This piece joins a vertical support plate to the floor of an electronics cabinet.

- Datum: the support's outer face and front edge. Its top edge is 8 thick and 163 long, and is welded under this piece. A gusset 8 thick is welded below, along the front edge.
- Cabinet floor: 2 mm sheet lying on top. It has M6 nuts 28 and 63 inward from the datum, each at 25 and 140 back.
- Cable gland: hangs through from the cabinet floor, 46 inward and 82 back, 30 across its corners.
- Load: 30 kg, and a 150 N sideways push that bends the joint with about 40 N m.
- Screws are driven from below.
- Yearly need: 400.

The joint must stay square when someone pushes the cabinet, so the pad is plate and not folded sheet. In 8 mm S235, 40 N m across its 163 mm length gives 23 MPa. The thickness also matches the support and gusset that are welded to it.

It is a plain rectangle, 78 x 163. The length follows the support's top edge, so the weld runs the whole way. The inner edge lies 15 beyond the second row of screws.

Four 6.6 mm holes take M6 screws into the cabinet's nuts. The wide pattern holds the thin floor flat over most of the pad. Between them, a 34 mm hole lets the cable gland through with 2 mm round its corners, so the gland can be fitted before the cabinet is set down.

The outline is laser-cut and the holes are drilled. Turned over, the same piece serves the other side.

The model, in FreeCAD:

```python
"""Upright pad. The support's outer face is at x = 408 and its front edge at y = 385; inward is -x, back is +y, and z = 0 is the middle of the thickness."""

import FreeCAD as App
import Part
from FreeCAD import Vector

CLEAR = {3: 3.4, 4: 4.5, 5: 5.5, 6: 6.6, 8: 9, 10: 11, 12: 13.5, 16: 17.5}  # ISO 273 medium
BODY_HALF = 400
UPRIGHT_T = 8
PAD_IN = 330
CABINET_SCREWS = [(x, y) for x in (345, 380) for y in (410, 525)]
HARNESS_HOLES = [(362, 467)]


def pierce(shape, points, d):
    holes = [Part.makeCylinder(d / 2, UPRIGHT_T + 2, Vector(x, y, -UPRIGHT_T / 2 - 1)) for x, y in points]
    return shape.cut(holes)


def patch(u0, u1, v0, v1):
    return Part.makeBox(u1 - u0, v1 - v0, UPRIGHT_T, Vector(u0, v0, -UPRIGHT_T / 2))


pad = patch(PAD_IN, BODY_HALF + UPRIGHT_T, 385, 548)
pad = pierce(pad, CABINET_SCREWS, CLEAR[6])
pad = pierce(pad, HARNESS_HOLES, 34)

result = pad
Part.show(result)
```
